Protect the bare edge of a silicon wafer that blocks 1300 V between its top face and the metal disc under it. The surroundings are dry nitrogen, at −50 to 125 °C.

Zero is the disc's top; the disc is 35 mm across. The wafer is bonded to it and is 34 mm across at the bottom, 33.3 mm at a height of 0.36 mm, and 31.3 mm at its top, 0.5 mm up. Both sloping surfaces must be covered without voids.

Later a rubber ring is lowered over the assembly. Its lip, 30.4 mm outside, stands on the wafer's top face, and its skirt has a bore of 35.1 mm round the disc. The ring's roof will be made to suit the height of your part. Expect 20,000 a year.

Along the bare bevels the path from top face to disc is only about 1.5 mm. The cover has to wet the silicon, stay flexible in the cold and lengthen that path.

Silicone does all three. It is dispensed on the edge and cured there without a mould, so the bead must be open upward, and its top rounds off. It takes a paste that does not run off the disc. The program draws the square section that the bead has to stay within.

The bead begins at 30.8 mm across, 0.25 mm inside the upper bevel and 0.2 mm clear of the ring's lip. It runs out over both bevels and onto the disc, ending flush with the disc's 35 mm rim so that the skirt still passes. Its crest is 1 mm above the disc, 0.5 mm higher than the wafer's top. Where the upper bevel begins, at 31.3 mm across, the round bead leaves about 0.26 mm of silicone over the wafer.

The surface path is now an arc from the wafer's top over the crest to the disc's rim. With a radius of 1.16 mm and an angle of 137° it is about 2.8 mm long; the 3.6 mm round the square section (0.5 up, 2.1 across and 1.0 down) is not reached. Whether it holds 1300 V with margin is to be tested.

CAD program (CadQuery, mm):

```python
"""Edge coat. It covers both bevels and laps onto the backing disc.
Drawn as the square section that the rounded bead stays within."""

from math import radians, tan
import cadquery as cq

BACKING_D = 35
WAFER_D = 34
WAFER_T = 0.5
STEEP_BEVEL, FLAT_BEVEL, FLAT_BEVEL_ANGLE = 0.35, 1.0, 8  # widths of the two bevels, and the slope of the flat one
COAT_D, COAT_H = 30.8, 1.0


def washer(outer, inner, height):
    sketch = cq.Workplane("XY").circle(outer / 2)
    if inner:
        sketch = sketch.circle(inner / 2)
    return sketch.extrude(height)


def wafer_edge():
    """The two bevels that spread the field where the junctions reach the edge."""
    knee = WAFER_D / 2 - STEEP_BEVEL
    return [(WAFER_D / 2, 0), (knee, WAFER_T - FLAT_BEVEL * tan(radians(FLAT_BEVEL_ANGLE))), (knee - FLAT_BEVEL, WAFER_T)]


def make_wafer():
    """Anode below; on top the gate in the centre, and the cathode round it."""
    return (
        cq.Workplane("XZ")
        .polyline([(0, 0), *wafer_edge(), (0, WAFER_T)])
        .close()
        .revolve(360, (0, 0), (0, 1))
    )


result = washer(BACKING_D, COAT_D, COAT_H).cut(make_wafer())
```
